Two track rollers hang below a beam whose side walls end too high to hold them. Each wall needs a plate on its inside that carries the rollers' fixed axles and also backs up the rear wheel's axle.

Datum: rear wheel axle, x forward, z up. Roller axles are at x 195 and 365, both at z -57. All axle ends are 25 mm in diameter; the rollers' reach 5.5 mm into the plate's plane. The beam wall runs from x -85 forward, with its lower edge at z -40. Another plate starts at x 451. The track's inner face runs at z -112. A 44 mm mud hole in the wall at x 328, z 5 must stay open.

Worst case: one roller on a stone carries 9.6 kN, shared by two plates. Ground and track always press the axles upward. Wheels must come out from below. 240 a year.

The load always pushes the axles up, so they need no closed holes. Three slots, 25.3 mm wide and open at the bottom, let each wheel drop out with its axle. The round end of the slot carries the load.

The plate is 6 mm S355, laser-cut. Half of 9.6 kN on 25 × 5.5 mm gives 35 MPa of bearing pressure, so 6 mm is enough.

It reaches from z 40 down to -96. The upper part overlaps the beam wall by 80 mm for welding. The lower edge stays 16 mm above the track's inner face, and its corners are rounded to 30 mm, so that sticks slide off.

Lengthwise it ends at x 441, 10 mm before the next plate. The mud hole is repeated at the same place. The plate is flat and the same on both faces, so one cut piece serves left and right.

CAD program (CadQuery, mm):

```python
"""Rear cheek. Drawn in the machine's x and z, with the rear wheel's axle at x -465, z 160."""

import cadquery as cq

BELT_T = 24
LUG_H = 24
WHEEL_Z = 160
REAR_WHEEL_X = -465
ROLLER_R = 55
ROLLER_Z = LUG_H + BELT_T + ROLLER_R
REAR_ROLLERS = (-270, -100)
BEARING_BORE = 25
BEAM_T = 6
MUD_HOLE = (-137, 165)
MUD_HOLE_D = 44
REAR_CHEEK = [(-535, 200, 10), (-535, 120, 20), (-490, 64, 30), (-32, 64, 30), (-24, 200, 10)]
AXLE_SLOT = BEARING_BORE + 0.3


part = cq.Workplane("XZ").polyline([(x, z) for x, z, r in REAR_CHEEK]).close().extrude(BEAM_T / 2, both=True)
for x, z, r in REAR_CHEEK:
    part = part.edges("|Y").edges(cq.selectors.NearestToPointSelector((x, 0, z))).fillet(r)

for x, z in [(REAR_WHEEL_X, WHEEL_Z), *((x, ROLLER_Z) for x in REAR_ROLLERS)]:
    slot = cq.Workplane("XZ").center(x, z / 2).slot2D(z + AXLE_SLOT, AXLE_SLOT, 90).extrude(BEAM_T, both=True)
    part = part.cut(slot)

part = part.cut(cq.Workplane("XZ").center(*MUD_HOLE).circle(MUD_HOLE_D / 2).extrude(BEAM_T, both=True))

result = part
```
